A drone's cable tray needs a cover against dust and splashes. It is held between the tray and the feet of three bands above, and has no screws of its own.

Take the tray's rim as height zero and its middle as x = 0. The outline is 362 mm long. It is 35 mm wide from the hub end to x = 14, widens evenly to 52 mm at x = 53 and stays so to the end. The tray's walls are 1.6 mm thick. Posts of 10.4 mm diameter, level with the rim, stand at x = −148, 0 and 148, y = ±11.

An M3 × 10 screw comes up through each post from a seat 4.4 mm below the rim, passes the cover, and enters a 4 mm long insert flush with the band's foot. Inside, a motor controller reaches to 5.8 mm below the rim. From the hub end to x = −98 the tray is shallow, with its floor 2.8 mm below the rim. The cover must not slide about while the screws are started. Make 144 a year.

The screw settles the thickness. Of its 10 mm, 4.4 mm lie in the post, and the insert wants 4 mm, which leaves 1.6 mm for the lid. That is stiff enough, as the lid is clamped at six points along its length and carries only air loads.

A plain flat cover would be cut from sheet; this one is printed in PA12 for the sake of its lip, with the tray's own outline so that the sides run flush. The upper edge is rounded 1.2 mm.

A lip underneath locates the lid while the screws are started. It is 1.2 mm thick, reaches 2 mm into the tray and stands 0.3 mm clear of the side walls, which allows for printing errors across the lid, and 1.2 mm clear of the end walls. The controller is well below it, and the floor of the shallow end 0.8 mm below. Round the two posts at x = −148 the lip is cut away in a 12.4 mm square, so it can't foul the post; at the two middle posts its gaps are only 9 mm along the lid, and the two at x = 148 stand well inside it. Two 3.4 mm holes in the middle and four slots further out pass the screws. There is no seal: the joint sheds splashes but isn't watertight.

Lengthwise the lid needs more room. Printed PA12 can be out by 0.3%, or 1.1 mm over the tray's inner length of 358.8 mm. Lid and tray can so differ by 2.2 mm, where gaps of 0.3 mm at the ends would leave the lip only 0.6 mm to spare; those of 1.2 mm leave it 2.4 mm. The outer holes can be 0.9 mm out, where round ones would allow 0.4 mm; the slots, 3.4 mm wide and 4.6 mm long, along the lid, allow 1 mm. With its ends free, the lip is kept from sliding by the two middle posts. They are 7.9 mm wide where its inner edge meets them, so the 9 mm gaps hold the lid within 0.6 mm each way, and a middle screw has to push it 0.2 mm at most to pass.

The part in FreeCAD (millimetres):

```python
"""Tray lid. z = 0 is the axis of the arm tube that the bands hold, 13.6 mm above the tray's rim."""

import math

import FreeCAD as App
import Part
from FreeCAD import Vector

M3_CLEAR = 3.4
BAND_PITCH = 148
BAND_XS = (-BAND_PITCH, 0, BAND_PITCH)
BAND_FOOT = 12
BAND_SCREW_Y = 11
TRAY_L, TRAY_NARROW, TRAY_WIDE, TRAY_TAPER = 362, 35, 52, (14, 53)
TRAY_WALL = 1.6
TRAY_RIM = -BAND_FOOT - TRAY_WALL
LID_EDGE, LIP_H, LIP_T, LIP_PLAY = 1.2, 2, 1.2, 0.3
LIP_END_PLAY, POST_GAP, SLOT_L = 1.2, 9, 4.6  # along the lid, where printing errors are largest
POST_D = 10.4
POSTS = [(x, s * BAND_SCREW_Y) for x in BAND_XS for s in (1, -1)]
MIDDLE_POSTS, OUTER_POSTS = [p for p in POSTS if p[0] == 0], [p for p in POSTS if p[0] != 0]
TRAY_ROWS = [(-TRAY_L / 2, TRAY_NARROW), (TRAY_TAPER[0], TRAY_NARROW), (TRAY_TAPER[1], TRAY_WIDE), (TRAY_L / 2, TRAY_WIDE)]


def tray_plan(inset, shorten=0):
    """The tray's outline, drawn in by inset all round and by shorten more at each end."""
    end = TRAY_L / 2 - shorten - inset
    taper = math.atan2((TRAY_WIDE - TRAY_NARROW) / 2, TRAY_TAPER[1] - TRAY_TAPER[0])
    shift = inset * math.tan(taper / 2)  # the taper's corners move along the lid as the sides move in
    side = [(max(min(x + shift, end), -end), inset - width / 2) for x, width in TRAY_ROWS]
    outline = side + [(x, -y) for x, y in reversed(side)]
    points = [Vector(x, y, TRAY_RIM) for x, y in outline]
    return Part.Face(Part.makePolygon(points + points[:1]))


def post_gap(x, y, length, width):
    """A block that clears the lip around a post."""
    return Part.makeBox(length, width, LIP_H, Vector(x - length / 2, y - width / 2, TRAY_RIM - LIP_H))


def slot(x, y):
    """A screw slot along the lid, through its plate."""
    r = M3_CLEAR / 2
    h = SLOT_L / 2 - r
    a, b = Vector(x - h, y - r, TRAY_RIM), Vector(x + h, y - r, TRAY_RIM)
    c, d = Vector(x + h, y + r, TRAY_RIM), Vector(x - h, y + r, TRAY_RIM)
    wire = Part.Wire([
        Part.LineSegment(a, b).toShape(),
        Part.Arc(b, Vector(x + h + r, y, TRAY_RIM), c).toShape(),
        Part.LineSegment(c, d).toShape(),
        Part.Arc(d, Vector(x - h - r, y, TRAY_RIM), a).toShape(),
    ])
    return Part.Face(wire).extrude(Vector(0, 0, TRAY_WALL))


lid = tray_plan(0).extrude(Vector(0, 0, TRAY_WALL))
top_edges = [e for e in lid.Edges if e.CenterOfMass.z > TRAY_RIM + 0.75 * TRAY_WALL]
lid = lid.makeFillet(LID_EDGE, top_edges)

# locating lip
down = Vector(0, 0, -LIP_H)
lip = tray_plan(TRAY_WALL + LIP_PLAY, LIP_END_PLAY - LIP_PLAY).extrude(down)
lip = lip.cut(tray_plan(TRAY_WALL + LIP_PLAY + LIP_T, LIP_END_PLAY - LIP_PLAY).extrude(down))
for x, y in OUTER_POSTS:
    lip = lip.cut(post_gap(x, y, POST_D + 2, POST_D + 2))
for x, y in MIDDLE_POSTS:  # these posts keep the lid from sliding
    lip = lip.cut(post_gap(x, y, POST_GAP, POST_D + 2))
lid = lid.fuse(lip).removeSplitter()

for x, y in MIDDLE_POSTS:
    lid = lid.cut(Part.makeCylinder(M3_CLEAR / 2, TRAY_WALL + 2, Vector(x, y, TRAY_RIM - 1)))
for x, y in OUTER_POSTS:
    lid = lid.cut(slot(x, y))

result = lid
Part.show(result)
```
